When someone shoves our delivery robot backward, two small rollers at its rear edge must catch it. Design the piece that holds them.

Datum: floor level on the robot's centre plane, under the wheel axle; y to the rear, z up, x to the left. The rollers are 18 mm in diameter, one on each side of the centre plane, on a common M6 bolt along x at y 236, z 14. Their inner rings, 9 mm across, clamp against your part.

It hangs from a 4 mm steel chassis plate with its underside at z 100. You may drill the plate from x −12 to 26, up to y 190, where it ends. The rear casters sweep to 26 mm from the centre plane.

In the worst case the whole loaded robot, 75 kg, stands on the two rollers. Driving forward, a narrow 10 mm sill must not catch on the part. Indoor use; 3,000 a year.

The load is 75 × 9.81 = 736 N upward, beyond the end of the plate that must carry it. An upright fin in the centre plane takes this on edge. I cut it from 4 mm S235 by laser and bend its top into a foot, so no weld is needed.

At y 215 the fin is 38 mm high: 736 × 21 / (4 × 38² / 6) = 16 MPa. The foot is 170 mm long, from y 15 to 185, which spreads the load and stiffens the chassis plate. It ends at x 23, clear of the casters. Three 6.6 mm holes take M6 screws, and two 5.4 mm holes between them take 5 mm dowels.

The nose has a radius of 7.5 mm about the bolt: larger than the rings it supports, smaller than the rollers, so they land first. From there the lower edge rises forward at 17°, a ramp that lifts the robot over a sill. Tumbling rounds the cut edges before powder coating.

The model, in build123d:

```python
"""Anti-tip bracket. A fin between the rear casters, whose long foot stiffens the chassis. Its lower edge is a ramp that lifts the rollers onto a sill."""

import math
from build123d import *

def sin(angle):
    return math.sin(math.radians(angle))


def cos(angle):
    return math.cos(math.radians(angle))


def tan(angle):
    return math.tan(math.radians(angle))


LEFT = (1, 0, 0)
UP = (0, 0, 1)
DOWN = (0, 0, -1)
PLATE, SHEET, BEND_R = 4, 2, 2
CLEAR = {3: 3.4, 3.5: 3.9, 4: 4.5, 6: 6.6, 8: 9}
BASE_R = 245
CHASSIS_Z = 100
CHEEK_FOOT = 16
TIP_ROLLER_D = 18
TIP_GAP = 5
TIP_AXLE = (BASE_R - TIP_ROLLER_D / 2, TIP_GAP + TIP_ROLLER_D / 2)
TIP_FOOT, TIP_SCREW_IN, TIP_NOSE_R, TIP_RAMP, TIP_RAKE = (15, 185), 12, 7.5, 17, 50  # the bracket: its foot from and to y, and the angles of its edges
DOWEL_WAY = (5.4, 8)


def peg(at, way, d, length, draft=0):
    """A round body of diameter d at its start, which widens along way by the draft."""
    if draft:
        return Solid.make_cone(d / 2, d / 2 + length * tan(draft), length, Plane(at, z_dir=way))
    return Solid.make_cylinder(d / 2, length, Plane(at, z_dir=way))


def flange(start, out, up, width, reach, angle=90, thick=SHEET, radius=BEND_R):
    """A bend and its leaf. start: the middle of the bend's beginning, on its inside; reach: to the leaf's end, from the inside face."""
    with BuildPart() as bent:
        with BuildSketch(Plane(start, x_dir=out, z_dir=Vector(out).cross(Vector(up)))):
            with BuildLine():
                inner, outer = (CenterArc((0, radius), r, -90, angle) for r in (radius, radius + thick))
                leaf = Vector(cos(angle), sin(angle)) * (reach - radius)
                Polyline(inner @ 1, inner @ 1 + leaf, outer @ 1 + leaf, outer @ 1)
                Line(inner @ 0, outer @ 0)
            make_face()
        extrude(amount=width / 2, both=True)
    return bent.part


def punch(spots, d):
    """Round holes in the sketch that is being drawn."""
    with Locations(*spots):
        Circle(d / 2, mode=Mode.SUBTRACT)


TIP_SCREWS = [(CHEEK_FOOT - PLATE / 2, y) for y in (TIP_FOOT[0] + TIP_SCREW_IN, sum(TIP_FOOT) / 2, TIP_FOOT[1] - TIP_SCREW_IN)]
TIP_DOWELS = [(x, (y + next_y) / 2) for (x, y), (_, next_y) in zip(TIP_SCREWS, TIP_SCREWS[1:])]

front, back = TIP_FOOT
knee = CHASSIS_Z - 2 * PLATE
with BuildPart() as bracket:
    with BuildSketch(Plane.YZ) as outline:
        with BuildLine():
            nose = CenterArc(TIP_AXLE, TIP_NOSE_R, -90 - TIP_RAMP, 180 + TIP_RAMP - TIP_RAKE)
            low, high = nose @ 0, nose @ 1
            Polyline(high, (back, high.Y + (high.X - back) * tan(TIP_RAKE)), (back, knee), (front, knee), (front, low.Y + (low.X - front) * tan(TIP_RAMP)), low)
        make_face()
        fillet([v for v in outline.vertices() if v.X < back + 1 and v.Y < knee - 1], 3)
        punch([TIP_AXLE], CLEAR[6])
    extrude(amount=PLATE / 2, both=True)
    add(flange((PLATE / 2, sum(TIP_FOOT) / 2, knee), UP, LEFT, back - front, CHEEK_FOOT + 5, thick=PLATE, radius=PLATE))
    add([peg((x, y, CHASSIS_Z), DOWN, CLEAR[6], PLATE) for x, y in TIP_SCREWS], mode=Mode.SUBTRACT)
    add([peg((x, y, CHASSIS_Z), DOWN, *DOWEL_WAY) for x, y in TIP_DOWELS], mode=Mode.SUBTRACT)

result = bracket.part
```
